- The fitter turns this by hand to drive a flaring tool's spindle. It also houses the clutch pawl.
- Datum: the hub's underside, on the spindle's axis. A Ø30 steel collar presses up against it.
- Spindle shank Ø7.96 enters 15.5 mm; a 3 × 28 spring pin crosses both at 11.3.
- At radius 10.5 a sprung pawl points down. It needs a hole 15.5 deep for its Ø5.4 head and Ø5 spring, closed by a knurled bush, Ø6.05 × 6, pressed in flush.
- Turning torque up to 6 N·m, bare or gloved hands.
- The collar pushes up with 600 N at rest; the pin holds the handle down against it.
- Height available above the datum: 22 mm.
- Carried loose in damp vans; 8,000 a year.

At 6 N·m, two wings spanning 108 mm ask for about 67 N from each side of the hand at 45 mm radius. The wings are 6 mm thick with 2.5 mm edge radii for grip, and see about 20 MPa near their roots. The whole handle is 21 mm high at the middle.

Zinc die casting carries that easily and gives wings, hub and pockets in one shot, which pays at this volume. The die parts in the wings' plane and a slide cores the hub from below. Extra hollows in the hub and wing roots keep the walls even, so the thick middle doesn't shrink into voids. A Ø10 boss leaves 2 mm round the bush's seat.

The 8 mm spindle bore and 6 mm bush seat are cast undersize and reamed. The pin hole is drilled square to the wings. The pin spreads the 600 N over about 10 mm of zinc on each side, or 10 MPa. Chrome covers the polished casting.

The model, in CadQuery:

```python
"""Wing handle."""

import cadquery as cq

track_r = 10.5
hub_d, hub_foot_d, handle_h = 28.5, 26.8, 21
wing_t, wing_edge_r, wing_blend_r = 6, 2.5, 15
wing_crown, wing_top, wing_tip, wing_heel, wing_root = (25, 20.1), (54, 18.5), (53.2, 6), (48.5, -4.6), (15, 7.4)
wing_corner_r, wing_root_r = 8, 3
boss_d, boss_h, boss_blend_r = 10, 9, 8
hub_bore, hub_bore_l, ream_stock = 8, 16, 0.2
core_bore, core_d = 7.4, 5.4
core_r, side_core_x, side_core_y = 9.2, 5.3, 7.5
core_l, core_draft, core_tip_r = 15, 1.5, 0.8
root_core_x, root_core_d = 18.5, 4
handle_pin = (3, 1.8, 28)
pin_z = 11.3
pawl_head_l = 1.5
bush_seat_d = 6
bush_l = 6
pawl_spring_l = 8
pawl_hole_l = bush_l + pawl_head_l + pawl_spring_l


def make_handle_form():
    foot = hub_foot_d / 2
    # Side outline, turned about the axis
    profile = (
        cq.Workplane("XY")
        .moveTo(0, handle_h)
        .threePointArc(wing_crown, wing_top)
        .threePointArc(wing_tip, wing_heel)
        .lineTo(*wing_root)
        .lineTo(foot, 0)
        .lineTo(0, 0)
        .close()
    )
    outline = (
        cq.Sketch()
        .face(profile.val())
        .vertices(">X or <Y")
        .fillet(wing_corner_r)
        .reset()
        .vertices(cq.selectors.NearestToPointSelector((*wing_root, 0)))
        .fillet(wing_root_r)
        .reset()
    )
    handle = cq.Workplane("XZ").placeSketch(outline).revolve(360, (0, 0, 0), (0, 1, 0))
    # Plan: the hub runs into the wings
    plan = (
        cq.Sketch()
        .circle(hub_d / 2)
        .rect(5 * hub_d, wing_t)
        .clean()
        .vertices(cq.selectors.BoxSelector((-hub_d, -hub_d, -1), (hub_d, hub_d, 1)))
        .fillet(wing_blend_r)
        .reset()
    )
    handle = handle.intersect(cq.Workplane("XY").placeSketch(plan).extrude(2 * handle_h, both=True))
    # Each fillet runs on round a whole side
    handle = handle.edges(
        cq.selectors.NearestToPointSelector((wing_tip[0], -wing_t, wing_tip[1]))
        + cq.selectors.NearestToPointSelector((wing_tip[0], wing_t, wing_tip[1]))
    ).fillet(wing_edge_r)
    # Boss round the pawl, blended into the hub
    boss = (
        cq.Sketch()
        .circle(foot - 0.2)
        .push([(track_r, 0)])
        .circle(boss_d / 2)
        .reset()
        .clean()
        .vertices(">Y or <Y")
        .fillet(boss_blend_r)
        .reset()
    )
    return handle.union(cq.Workplane("XY").placeSketch(boss).extrude(boss_h))


def make_hub_cores():
    """The hollows that keep the walls of hub and wing roots even"""
    return (
        cq.Workplane("XY")
        .circle(core_bore / 2)
        .pushPoints([(track_r, 0), (-core_r, 0)])
        .circle(core_d / 2)
        .rarray(2 * side_core_x, 2 * side_core_y, 2, 2)
        .circle(core_d / 2)
        .pushPoints([(-root_core_x, 0), (root_core_x, 0)])
        .circle(root_core_d / 2)
        .extrude(core_l, taper=core_draft)
        .faces(">Z")
        .edges()
        .fillet(core_tip_r)
    )


handle = make_handle_form().cut(make_hub_cores())
# Seats of the spindle and the pawl's bush
handle = (
    handle.copyWorkplane(cq.Workplane("XY").transformed(rotate=(180, 0, 0)))
    .cboreHole(hub_bore - ream_stock, hub_bore, hub_bore_l, hub_bore_l + 1)
    .pushPoints([(track_r, 0)])
    .cboreHole(bush_seat_d - ream_stock, bush_seat_d, bush_l + 2, pawl_hole_l)
)
handle = handle.cut(
    cq.Workplane("XZ", origin=(0, 0, pin_z)).circle(handle_pin[0] / 2).extrude(hub_d, both=True)
)

result = handle
```
